A removable hopper feeds cooked rice to turning paddles. This is the front wall of its funnel.

Datum: x from the centre, y from the machine's front, z from the bench.

- Side walls: 1 mm sheet, inner faces at x = ±91.5 at z = 296, spreading evenly to ±112.5 at z = 488. The joint with them must be smooth inside.
- Paddle tips sweep a 45 mm radius about (y 195, z 245). Rice leaves forward below this wall.
- A lid's inside is an arc of radius 241 about (255, 256); the wall's upper edge should come near it.
- A shelf ends at y = 132, z = 350.
- Up to 9 kg of rice lies in the hopper. A handle on the wall's front is pulled with 100 N.
- Rice must slide down and wash off.

Needed: 300 a year.

Sticky rice needs a steep, slippery wall. Between the lid in front and the paddles behind, the slope runs from (98, 413) to (180, 315), about 50° to the bench. A PTFE coat helps the rice to slide.

The sheet is 1.5 mm stainless 304, laser-cut and folded twice. It is thicker than the side walls because the handle pulls on it. A 12 mm upright edge stiffens the top and stays about 10 mm inside the lid. An 18 mm upright edge at the bottom ends at z = 297, nearly 9 mm clear of the paddle tips.

The blank tapers to follow the side walls, from about 183 mm wide below to 211 mm above, with 0.1 mm at each side for welding. The seams are ground flush before coating. The slope passes behind the shelf with 14 mm to spare.

CAD program (build123d, mm):

```python
"""Funnel front."""

from build123d import *

SHEET = 1.5
THIN = 1
DEPTH = 520
TROUGH_X = 92.5
TROUGH_TOP = 275
FUNNEL_KNEE = 296
FUNNEL_X = 113.5
FUNNEL_TOP = 488
FUNNEL_FRONT = [(98, 425), (98, 413), (180, 315), (180, 297)]


def at_x(x):
    """Sketch in (y, z); extrudes to the right."""
    return Plane.YZ.offset(x)


def at_y(y):
    """Sketch in (x, z); extrudes forward."""
    return Plane.XZ.offset(-y)


def outline(plane, corners, r=0):
    """A polygon; a corner's third number, or else r, rounds it."""
    with BuildSketch(plane) as sketch:
        Polygon(*[c[:2] for c in corners], align=None)
        for c in corners:
            if radius := c[2] if len(c) > 2 else r:
                fillet(sketch.vertices().sort_by_distance((c[0], c[1], 0))[0], radius)
    return sketch.sketch


def folded(plane, line, t):
    """Section of a sheet bent at a radius of one thickness; the metal lies left of the line."""
    ways = [(Vector(b) - Vector(a)).normalized() for a, b in zip(line, line[1:])]
    face, back = [], []
    for point, a, b in zip(line, ways[:1] + ways, ways + ways[-1:]):
        turn = a.cross(b).Z
        far = Vector(point) + Vector(-a.Y - b.Y, a.X + b.X) * (t / (1 + a.dot(b)))
        near_r, far_r = (0, 0) if abs(turn) < 1e-6 else (2 * t, t) if turn > 0 else (t, 2 * t)
        face.append((*point, near_r))
        back.append((far.X, far.Y, far_r))
    return outline(plane, face + back[::-1])


def keep(sketch):
    extrude(sketch, amount=DEPTH + 100, both=True, mode=Mode.INTERSECT)


def funnel_room(gap):
    """Front view of the room between the funnel's sides."""
    half = [(TROUGH_X - THIN - gap, TROUGH_TOP), (TROUGH_X - THIN - gap, FUNNEL_KNEE), (FUNNEL_X - THIN - gap, FUNNEL_TOP)]
    return outline(at_y(0), half + [(-x, z) for x, z in half[::-1]])


with BuildPart() as front:
    extrude(folded(at_x(-FUNNEL_X), FUNNEL_FRONT, SHEET), amount=2 * FUNNEL_X)
    keep(funnel_room(0.1))

result = front.part
```
